Inside our turbomolecular pump a smooth cylinder drags gas along the grooves of a fixed stator. Design that cylinder. It turns at 60,000 rpm at up to 90 °C, in gas at a few mbar.

Distances run down from the shoulder of the rotor hub that carries it.
- Hub: aluminium spigot 57.97 mm in diameter, from 0 to 5 mm. The cylinder is bonded here and hangs free below.
- Grooved stator outside it: bore 61.7 mm, from 2 to 30.5 mm. The running gap sets the compression: 0.3 to 0.4 mm per side at rest, and it must never close.
- Motor tower inside it: 56 mm, fixed.
- Floor: at 33 mm. The gas leaves outward, between the floor and the stator's end.

Quantity: 1,500 a year.

At 61 mm outside the wall moves at 192 m/s, so growth under spin matters more than anything else. I use wound GRP with its fibres round the hoop. The stress is 2,000 kg/m³ × 192² = 74 MPa. At 45 GPa the radius grows by 0.05 mm, which leaves 0.30 mm of the 0.35 mm gap. Aluminium would grow about as much from spin but three times as much from heat.

The bore is 58 mm, a close slide on the spigot with room for a thin film of adhesive, and 1 mm clear of the tower. That makes the wall 1.5 mm.

A length of 30 mm covers the stator's grooves to within 0.5 mm of their end and runs 3 mm clear of the floor, so it stays out of the 2.5 mm gap under the stator by which the gas leaves.

The ring is cut from wound tube and turned inside and out, because a wound surface is neither round nor smooth enough for this gap. Both ends have 0.3 mm chamfers.

The part in FreeCAD (millimetres):

```python
"""Inner sleeve."""

import FreeCAD as App
import Part
from FreeCAD import Vector

FINE_EDGE = 0.3
INNER_SLEEVE = (58, 61)
SLEEVE_L = 30


def ring(bore, d, z0, z1, edge):
    """Half section of a plain ring."""
    ri, ro = bore / 2, d / 2
    points = [
        Vector(ri + edge, 0, z0),
        Vector(ro - edge, 0, z0),
        Vector(ro, 0, z0 + edge),
        Vector(ro, 0, z1 - edge),
        Vector(ro - edge, 0, z1),
        Vector(ri + edge, 0, z1),
        Vector(ri, 0, z1 - edge),
        Vector(ri, 0, z0 + edge),
    ]
    return Part.Face(Part.makePolygon(points + points[:1]))


def plain_ring(bore, d, h, edge):
    half = ring(bore, d, 0, h, edge)
    return half.revolve(Vector(0, 0, 0), Vector(0, 0, 1), 360)


result = plain_ring(*INNER_SLEEVE, SLEEVE_L, FINE_EDGE)
Part.show(result)
```
